This piece is the right half of a cradle in which a camera head tilts. All places are from the pivot's axis, in mm.

- Pivot: acetal bush, 16.08 outside, 10 long, pressed in from the head's side, where it has a flange 22 across and 1.5 thick.
- Tilt drive, bolted on from outside: axis 52.9 ahead, 19.2 below; spigot 36 across and 10 long; four M4 screws on a 50 circle.
- Frame tube on its outer side: M6 bolts from outside, 115 below, at 70 ahead and 80 astern.
- Two cross ties to the other half, an M6 screw each: 77.9 ahead, 95.6 below; and 9.1 astern, 111.1 below.
- Echo sounder's bracket on the outside: two M5 screws, 59 below, at 116 and 134 ahead.

Between head and frame tube there is 14 mm: 1.5 for the bush's flange, 0.5 for play, and part of the rest for shims. The drive gives 9 N m at peak on a gear of 45 mm pitch radius. Fresh water, 300 m. One piece.

Everything here lies in one plane, so I cut the outline and the window by laser from 10 mm 6061 plate. A laser does not hold the hundredths that bush and drive need, so I bore their two holes on the mill in one clamping, drill, tap and countersink the rest there, and then anodise it.

The load does not set the thickness: 9 N m at 45 mm is only 200 N on the teeth. The fittings do. Ten millimetres is the length of bush and drive spigot, gives M4, M5 and M6 threads at least 1.6 diameters, and leaves 2 mm for shims.

Pivot and drive holes are in the same plate, so the gear centres, 56.25 mm apart, do not depend on the welded frame. The drive hole is 36.02 mm for its 36 mm spigot.

The cross ties' screws are countersunk in the outer face, where the frame tube passes close by. All other screws run into threads in the plate, so there are no nuts on the head's side.

The outline reaches ahead as an arm for the sounder. A window below the pivot takes out about 75 g.

The part in CadQuery (millimetres):

```python
"""Right cheek.

The pivot's axis is at x = -70, y = 163. x runs astern, y up, and z outward from the face on the head's side.
"""

from math import cos, radians, sin
import cadquery as cq

CLEAR = {2.5: 2.9, 3: 3.4, 4: 4.5, 5: 5.5, 6: 6.6, 8: 9, 10: 11, 16: 16.5, 20: 20.5}
SINK = {4: 9.2, 5: 11.4, 6: 13.7}  # countersinks for ISO 10642
TUBE_D = 25
LOW_Z = 48
STATIONS = (-140, -65, 10)
PIPE_D = 114.3
PIVOT_Y = -70
PIVOT_Z = 163
TILT_UP = 45
TILT_DOWN = 15
GEAR_MODULE = 1.25
WHEEL_TEETH = 72
PINION_TEETH = 18
BUSH_D = 16
GEAR_CENTRES = GEAR_MODULE * (WHEEL_TEETH + PINION_TEETH) / 2
CHEEK_T = 10
CHEEK_FOOT = (-162, 24)
CHEEK_R = 8
BUFFER = (30, 60)
STOP_ARMS = (100, 85)
TILT_DIP = 20
TILT_PCD = 50
TILT_SPIGOT = 36
TILT_Y, TILT_Z = PIVOT_Y - GEAR_CENTRES * cos(radians(TILT_DIP)), PIVOT_Z - GEAR_CENTRES * sin(radians(TILT_DIP))
SOUNDER_Y = -166
SOUNDER_Z = 104
ANGLE_LEG = 48
ANGLE_SCREWS = (-186, -204)


def polar(r, angle):
    return r * cos(radians(angle)), r * sin(radians(angle))


def circle_of(pcd, count, start=0):
    return [polar(pcd / 2, start + 360 * k / count) for k in range(count)]


def rounded_plate(*points):
    """A plate of the cheek's thickness through (u, v, radius), with each corner rounded to its radius."""
    plate = cq.Workplane("XY").polyline([(u, v) for u, v, _ in points]).close().extrude(CHEEK_T)
    for u, v, radius in points:
        plate = plate.edges(cq.selectors.NearestToPointSelector((u, v, CHEEK_T / 2))).fillet(radius)
    return plate


def stop_place(arm, pitch):
    """The axis of a cross tie. Its rubber sleeve stops the camera's housing at arm ahead of the pivot, when the head looks up by pitch."""
    along, across = polar(1, pitch)
    reach = (PIPE_D + BUFFER[0]) / 2
    return PIVOT_Y - arm * along - reach * across, PIVOT_Z + arm * across - reach * along


CROSS_TIES = [stop_place(STOP_ARMS[0], -TILT_DOWN), stop_place(-STOP_ARMS[1], TILT_UP)]
CHEEK_TAPS = [(y, LOW_Z) for y in STATIONS[::2]]
TILT_TAPS = [(TILT_Y + y, TILT_Z + z) for y, z in circle_of(TILT_PCD, 4, 45)]
SOUNDER_TAPS = [(y, SOUNDER_Z) for y in ANGLE_SCREWS]

low = LOW_Z - TUBE_D / 2
top, nose = PIVOT_Z + 30, SOUNDER_Y - ANGLE_LEG - 2

plate = rounded_plate(
    (CHEEK_FOOT[0], low, CHEEK_R),
    (CHEEK_FOOT[1], low, CHEEK_R),
    (CHEEK_FOOT[1], 80, 20),
    (PIVOT_Y + 36, top, 25),
    (TILT_Y - 32, top, 20),
    (TILT_Y - 32, 150, 15),
    (nose, 128, 12),
    (nose, 84, CHEEK_R),
    (CHEEK_FOOT[0], 76, CHEEK_R),
)
window = rounded_plate((-108, 78, CHEEK_R), (-14, 78, CHEEK_R), (-30, 116, CHEEK_R), (-88, 116, CHEEK_R))

result = (
    plate.cut(window)
    .faces(">Z")
    .workplane(origin=(0, 0, CHEEK_T))
    .pushPoints([(PIVOT_Y, PIVOT_Z)])
    .hole(BUSH_D)
    .pushPoints(CHEEK_TAPS)
    .hole(6)
    .pushPoints(TILT_TAPS)
    .hole(4)
    .pushPoints(SOUNDER_TAPS)
    .hole(5)
    .pushPoints(CROSS_TIES)
    .cskHole(CLEAR[6], SINK[6], 90)
    .pushPoints([(TILT_Y, TILT_Z)])
    .hole(TILT_SPIGOT + 0.02)
)
```
